Ten beams a year are needed for a four-wheeled orchard robot, two on each. A beam carries a wheel unit at either end and rocks on a pivot between them. Measured from the pivot's axis, which crosses the beam level at mid-height, the steel end plates (60 wide, 130 mm tall) stand 515 mm ahead and 605 mm behind, and the wheels 670 mm each way. Each wheel presses up with 981 N, three times that in ruts, 90 mm outboard of the beam's centre line. The pivot is a welded-in steel sleeve, 47.8 mm across and 80 mm long, greased through a nipple with a 7 mm hexagon from straight below. Two cables, 9 and 7 mm thick, enter from inboard 170 mm ahead of the pivot, and two more 170 mm behind it, through grommets for 25 mm holes. One beam should serve either side of the robot.

The wheels bend the beam and, standing outboard, also twist it. A closed box section resists both and leaves room for the cables, so I saw S355 tube, 60 × 60 × 2.5 mm, to 1,120 mm.

The weakest section is at the pivot, where a 48 mm hole passes both side walls and a 12 mm hole the top and bottom. About 6,900 mm³ of section modulus remains. 981 N × 670 mm gives 95 MPa, and 285 MPa in ruts, below the 355 MPa yield even before the welded sleeve helps.

The sleeve's hole is 0.2 mm larger than the sleeve, which locates it for welding. The 25 mm cable holes are cut in the inboard wall only, at mid-height, where bending stress is least. The nipple's hole goes through top and bottom, because the beam is turned over for the other side.

CAD program (CadQuery, mm):

```python
"""Rocker beam, as it lies on the robot's left side. Its origin is the middle of its length, 45 mm behind the pivot's axis; x points outboard, y down and z to the rear."""

import cadquery as cq

WHEELBASE = 1340
BOX_FRONT = -65
BEAM = 60
BEAM_WALL = 2.5
SHOE_REAR = 155
BEAM_Y0, BEAM_Y1 = -WHEELBASE / 2 + SHOE_REAR, WHEELBASE / 2 + BOX_FRONT
SLEEVE_HOLE = 48
NIPPLE_HOLE = 12  # the pivot's sleeve is greased from below
LOOM_Y = 170
PIVOT = (0, 0, -(BEAM_Y0 + BEAM_Y1) / 2)


def box_tube(width, height, wall, length):
    bore = (
        cq.Workplane("XY")
        .box(width - 2 * wall, height - 2 * wall, length)
        .edges("|Z")
        .fillet(wall)
    )
    return cq.Workplane("XY").box(width, height, length).edges("|Z").fillet(2 * wall).cut(bore)


sleeve = cq.Workplane("YZ", origin=PIVOT).circle(SLEEVE_HOLE / 2).extrude(BEAM / 2, both=True)
ports = (
    cq.Workplane("YZ", origin=(-BEAM / 2, 0, PIVOT[2]))
    .pushPoints([(0, k * LOOM_Y) for k in (-1, 1)])
    .circle(25 / 2)
    .extrude(BEAM_WALL)
)
# through both walls, since the beam serves either side
nipple = cq.Workplane("XZ", origin=PIVOT).circle(NIPPLE_HOLE / 2).extrude(BEAM / 2, both=True)

result = (
    box_tube(BEAM, BEAM, BEAM_WALL, BEAM_Y1 - BEAM_Y0)
    .cut(sleeve)
    .cut(ports)
    .cut(nipple)
)
```
